The screw cap of a drone's chemical tank needs a seal that keeps sloshing liquid in and can be closed by a gloved hand. Measured from the filler's axis, the cap has a flat-bottomed recess of 91 mm diameter. The neck presses on the seal with a flat ring from 83 to 87 mm diameter. The thread's pitch is 3 mm, and a vent in the middle of the cap, 9 mm across, must stay clear. It lets air in and nothing out, so there is hardly any suction to hold, but a closed tank that warms in the sun builds up a little pressure. The cap is opened for every filling. One seal per tank makes 100 a year, plus spares.

The vent relieves suction, and warming the shut tank from 20 to 40 °C adds only about 0.1 bar, so the seal only has to follow an uneven plastic rim under light force. Closed-cell EPDM foam does that, does not soak up liquid and stands up to water-based sprays. A flat ring is cut by laser from 3 mm sheet, so 100 a year need no die.

The outside is 90.6 mm, which drops into the recess with 0.4 mm to spare and centres itself. The inside is 78 mm. The band is thus 6.3 mm wide and overlaps the neck's 2 mm ring by 1.8 mm outside and 2.5 mm inside, so a cap that sits off centre still seals.

Closing squeezes the foam by 0.9 mm, or 30%. At 3 mm of pitch that is 0.3 of a turn after first touch.

CAD program (build123d, mm):

```python
"""Cap seal."""

from build123d import *

FILLER_D = 90
CAP_SEAL = 3
UP = (Align.CENTER, Align.CENTER, Align.MIN)


def rod(at, way, d, length, mode=Mode.ADD):
    with Locations(Plane(at, z_dir=way)):
        Cylinder(d / 2, length, align=UP, mode=mode)


def hole(at, way, d, depth):
    rod(at, way, d, depth, Mode.SUBTRACT)


d = FILLER_D + 0.6
wall = 6.3
length = CAP_SEAL
holes = ()

with BuildPart() as piece:
    with BuildSketch():
        Circle(d / 2)
        Circle(d / 2 - wall, mode=Mode.SUBTRACT)
    extrude(amount=length)
    for z, size, way in holes:
        hole(Vector(0, 0, z) - Vector(way) * d, way, size, 2 * d)

result = piece.part
```
